Each coil of an oil-filled transformer stands on an insulating ring round its limb. We need 360 a year.

From the limb's axis: the limb and its wedges fill a radius of 148 mm, and the next limb stands 625 mm away with a ring of its own. The coil rests on ten blocks, 40 mm wide, lying radially from 152 to 300 mm, one every 36° starting at 0°. Supports stand below the same ten places. The three limbs stand in a row along the 90° line, on a yoke 74 mm wide on top, which touches the ring's underside and ends 135 mm past the axes of the outer limbs. Midway between two limbs a pad 25 mm wide lies across the yoke. A lead 15.6 mm thick comes down from the coil's outside at 10°, from a radius of 293 mm to 282 mm at the ring.

Cooling oil has to rise through the ring into the ducts between the blocks. The coil and its pressing screws load the ring with up to 75 kN. The crane sets the coil down a few millimetres off or slightly turned, and it must still sit flat. Oil temperature reaches about 100 °C.

Since the coil never lands in exactly the same place, the ring's top is a plain flat with no pockets for the blocks.

It runs from 170 to 298 mm radius. That clears the limb by 22 mm, leaves 29 mm to the next ring and 2 mm to the pad between them, and gives each block 128 × 40 mm of bearing. At 75 kN over ten blocks the pressure is 1.5 MPa, modest for laminated pressboard, which also insulates and soaks up oil well. The ring is 18 mm thick.

Ten 50 mm oil holes lie on a 235 mm radius, midway between the blocks. Each leaves about 28 mm to the nearest block edge, so a slightly turned coil covers none of them. The yoke closes those that lie on it, two under the middle coil and one under each outer coil; there the oil has to come in from the 22 mm gap round the limb.

The lead passes through a notch open to the rim, 39 mm wide. It can be laid in from the side, and it has slack if the coil sits off its mark. The outline and holes are routed from sheet in one set-up.

The model, in OpenSCAD:

```openscad
// Bottom ring. Flat, so the coil may land anywhere on it; the star lead passes through a wide notch in its rim.

$fn = 360;
eps = 0.1;

COLUMN_STEP = 36;
COLUMNS = [0 : COLUMN_STEP : 360 - COLUMN_STEP];  // of blocks round a coil
STRIP_T = 8;
MAIN_STRIP_T = 12;
INNER_STRIP_T = 19.5;
ARCH = 0.2;  // of the next layer over the flat strips
DUCT = STRIP_T + ARCH;
MAIN_DUCT = MAIN_STRIP_T + ARCH;
CYLINDER_R = [148, 151];
LV_TURNS = 12;
LV_FOIL = 1.1;  // thickness
LV_STRANDS = 2;
LV_PAPER = 0.3;
LV_PACK = LV_TURNS / 2 * (LV_STRANDS * LV_FOIL + LV_PAPER);
LV_BORE = CYLINDER_R[1] + INNER_STRIP_T + ARCH;
LV_OUTSIDE = LV_BORE + 2 * LV_PACK + DUCT;  // two packs with a duct between them
BARRIER_T = 5;
BARRIER_R = [LV_OUTSIDE + MAIN_DUCT, LV_OUTSIDE + MAIN_DUCT + BARRIER_T];
HV_LAYERS = [2, 2, 1];
HV_WIRE = [11.2, 3.55];  // one strand on the other, transposed in each layer
HV_STRANDS = 2;
HV_COVER = 0.8;
HV_PAPER = 0.5;
HV_LAYER = HV_STRANDS * (HV_WIRE[1] + HV_COVER) + HV_PAPER;
HV_BORE = BARRIER_R[1] + MAIN_DUCT;
HV_OUTSIDE = HV_BORE + 2 * DUCT + (HV_LAYERS[0] + HV_LAYERS[1] + HV_LAYERS[2]) * HV_LAYER;
RING_R = [170, 298];
BOTTOM_RING_T = 18;
OIL_HOLE = 50;
OIL_HOLE_R = 235;
LINE_D = 15.6;  // a line or star lead: the winding's own two strands under crepe paper, drawn round
LEAD_WAY = 10;  // angle of the leads
STAR_ROOT = HV_OUTSIDE - LINE_D / 2;  // radii along LEAD_WAY
STAR_AT = 282;
LEAD_HOLE = 39;

module oil_holes() {
    for (a = COLUMNS)
        rotate(a + COLUMN_STEP / 2)
            translate([OIL_HOLE_R, 0])
                circle(d = OIL_HOLE);
}

module star_notch() {
    rotate(LEAD_WAY)
        hull()
            for (r = [STAR_AT, 2 * STAR_ROOT - STAR_AT])
                translate([r, 0])
                    circle(d = LEAD_HOLE);
}

linear_extrude(height = BOTTOM_RING_T)
    difference() {
        circle(r = RING_R[1]);
        circle(r = RING_R[0]);
        star_notch();
        oil_holes();
    }
```
